The vibrating beam of a concrete screed is a shallow aluminium box, 2,500 mm long. You design the wall that stands on its deck, 46 mm in from the rear edge, and takes the rear fixings of the vibrator and of both hanging arms.

Lengthwise positions are from the beam's middle, heights from the deck's top:
- Vibrator bracket: M10 bolts at 0 and ±126 mm, 40 mm up.
- Arm brackets: M8 rubber mounts, 30 mm across, at ±659 and ±753 mm, 40 mm up.
- The brackets bridge the beam, their undersides 64 mm up.

The vibrator shakes with 2,000 N at 50 Hz, half of it through this wall. The beam should stay stiff enough not to resonate there. Cement splashes everything. 150 a year.

Stiffness with little weight is the aim, so this is a straight strip standing on edge. It is 5052-H32, which welds to the aluminium deck without a change of metal; laser cut, and powder coated against cement.

It runs the whole 2,500 mm, so it stiffens the beam as well as holding bolts. Height is 58 mm. That leaves 18 mm above the hole centres, so a 30 mm mount has its full face on the wall, and 6 mm stays free under the brackets.

The strip is 6 mm thick and weighs 2,500 x 58 x 6 mm³ x 2.68 g/cm³ = 2.3 kg. Bolt pressure is no issue: 1,000 N shared by three M10 bolts.

Holes are 11 mm for M10 and 9 mm for M8. Whether the finished beam stays clear of 50 Hz has to be measured.

CAD program (CadQuery, mm):

```python
"""Beam upstand. y runs along the beam from its middle; the deck's top, the brief's zero for heights, lies at z = 160."""

import cadquery as cq

BEAM_Y = -150
BEAM_L = 2500
BEAM_DECK = 160
BEAM_TOP = 218
BEAM_BOLT_Z = 200
STRIP_T = 6
ARMS_Y = (BEAM_Y - 706, BEAM_Y + 706)
SADDLE_BOLTS = (-47, 47)
VIB_BOLTS = (-126, 0, 126)

low = BEAM_DECK
bolts = VIB_BOLTS

strip = (
    cq.Workplane("YZ")
    .moveTo(-BEAM_L / 2, low)
    .lineTo(BEAM_L / 2, low)
    .lineTo(BEAM_L / 2, BEAM_TOP)
    .lineTo(-BEAM_L / 2, BEAM_TOP)
    .close()
    .extrude(STRIP_T)
)
strip = strip.cut(
    cq.Workplane("YZ")
    .pushPoints([(y, BEAM_BOLT_Z) for y in bolts])
    .circle(11 / 2)
    .extrude(STRIP_T)
)
strip = strip.cut(
    cq.Workplane("YZ")
    .pushPoints([(arm - BEAM_Y + y, BEAM_BOLT_Z) for arm in ARMS_Y for y in SADDLE_BOLTS])
    .circle(9 / 2)
    .extrude(STRIP_T)
)

result = strip
```
